In a water cannon's nozzle a conical baffle stands in front of the outlet and has to be held from behind, through the middle of the stream. The holder is a ribbed disc whose solid centre is 18 across, with an 8.5 mm hole for an M8 screw. From its front face to the shims under the baffle it is 167. The baffle has a foot 20 across, and its own M8 screw reaches 12 into this part. The bore round it is 70, and the full 40 L/s passes there. At 0.8 MPa the water pushes the baffle outward with up to 3.1 kN. Some of the water is dirty or salty. One goes into each cannon, 60 a year.

The water pulls on this part, so it can be a slim rod, since nothing tends to buckle it. I make it 16 thick, which lies within both the disc's 18 mm centre and the baffle's foot. It takes only 201 of the bore's 3,848 mm², about 5%.

Both ends are tapped M8, 16 deep, so the screws clamp disc and baffle against flat faces. Beside the thread 151 mm² remain: 3,100 / 151 = 21 MPa. The screws are the weaker link at about 85 MPa.

304 resists water without a coating that grit could wear off, but salty water has to be rinsed out after use. The rod is cut from 16 mm bar, faced to 167 and tapped on the lathe, and its outside stays as bought. The faced length matters, because it sets the outlet's gap.

The part in OpenSCAD (millimetres):

```openscad
// Stem.

$fn = 96;

BARREL_END = 228;
SPIDER_T = 16;
STEM_D = 16;
STEM_END = 411;
PITCH = 1.25;  // M8

STEM_START = BARREL_END + SPIDER_T;
d = STEM_D;
length = STEM_END - STEM_START;
thread = 8;
depth = 16;
chamfer = 0.5;
eps = 0.01;

module bored(d, depth) {
    translate([0, 0, -depth])
        cylinder(d = d, h = depth + eps);
}

// A blind thread; its core hole runs three pitches further.
module tapped(d, depth) {
    bored(d, depth);
    bored(d - PITCH, depth + 3 * PITCH);
}

difference() {
    rotate_extrude()
        polygon([
            [0, 0],
            [d / 2 - chamfer, 0],
            [d / 2, chamfer],
            [d / 2, length - chamfer],
            [d / 2 - chamfer, length],
            [0, length]
        ]);

    translate([0, 0, length])
        tapped(thread, depth);
    rotate([180, 0, 0])
        tapped(thread, depth);
}
```
